Requirements for a spring post, used at six places in one switchgear mechanism:

- It stands on a flat steel lever or wheel, 3 to 9 mm thick, in a reamed 4 mm hole. Behind the thinnest lever 4 mm are free.
- It holds the end hook of a small pull spring. The wire is 0.6 to 0.9 mm thick, and the hook's inside is at least 4.8 mm across.
- The wire's middle lies 3.25 to 4.25 mm above the lever's face, depending on the place.
- The strongest spring pulls 30 N.
- The hook must not slip off when the lever is jerked, yet go on by hand.
- Greased, under a cover, -40 to +40 °C.

Background: 3,000 mechanisms are built a year, so 18,000 posts.

One post for all six places means one bar, one program and no mix-ups. It is a plain turned pin, 13.5 mm long, in free-cutting steel with a thin zinc coat.

The foot is 4.03 mm and 6 mm long, a press fit. In the 3 mm lever it stands out 3 mm behind, where there is room.

Above the face comes a 2 mm shoulder, then a groove 3.5 mm wide, from 2 to 5.5 mm up. That takes the wire at every height asked for. The collar above it is 3.94 mm, so a 4.8 mm hook slips over, and the 2 mm neck lets the hook drop in behind it.

With the hook at the groove's far end, 30 N bend the neck at about 30 x 3 / 0.785 mm³ = 115 MPa, well within this steel.

CAD program (CadQuery, mm):

```python
"""Short post."""

import cadquery as cq

PLAY = 0.06  # off a running shaft
TIGHT = 0.03  # on a pressed one
ARM_T = 6
PAWL_T = 7
END_PLAY = 0.25
PEG_D = 3
ANCHOR_D = 16
SHORT_POST = 4
POST_TIP = 5
POST_HEAD = 2
NECKS = {ANCHOR_D: 12, POST_TIP: 2.8, SHORT_POST: 2, PEG_D: 1.5}  # the groove for a spring's hook, by the size of the post
NECK_WIDE = {ANCHOR_D: 9, POST_TIP: 3, SHORT_POST: 3.5, PEG_D: 2.5}
HOOK_LIFT = END_PLAY + PAWL_T / 2  # a short post's groove, from the face that it stands on

d = SHORT_POST
start = -ARM_T
seat = ARM_T
hook = HOOK_LIFT
edge = 0.3
lead = 0.5

half = NECK_WIDE[d] / 2
pressed = (d + TIGHT) / 2
running = (d - PLAY) / 2
neck = NECKS[d] / 2
top = hook + half + min(POST_HEAD, d / 2)

result = (
    cq.Workplane("XZ")
    .polyline([
        (0, start),
        (pressed - edge, start),
        (pressed, start + edge),
        (pressed, start + seat - lead),
        (running, start + seat),
        # shoulder, groove and the collar that keeps the hook on
        (running, hook - half),
        (neck, hook - half),
        (neck, hook + half),
        (running, hook + half),
        (running, top - edge),
        (running - edge, top),
        (0, top),
    ])
    .close()
    .revolve(360, (0, 0, 0), (0, 1, 0))
)
```
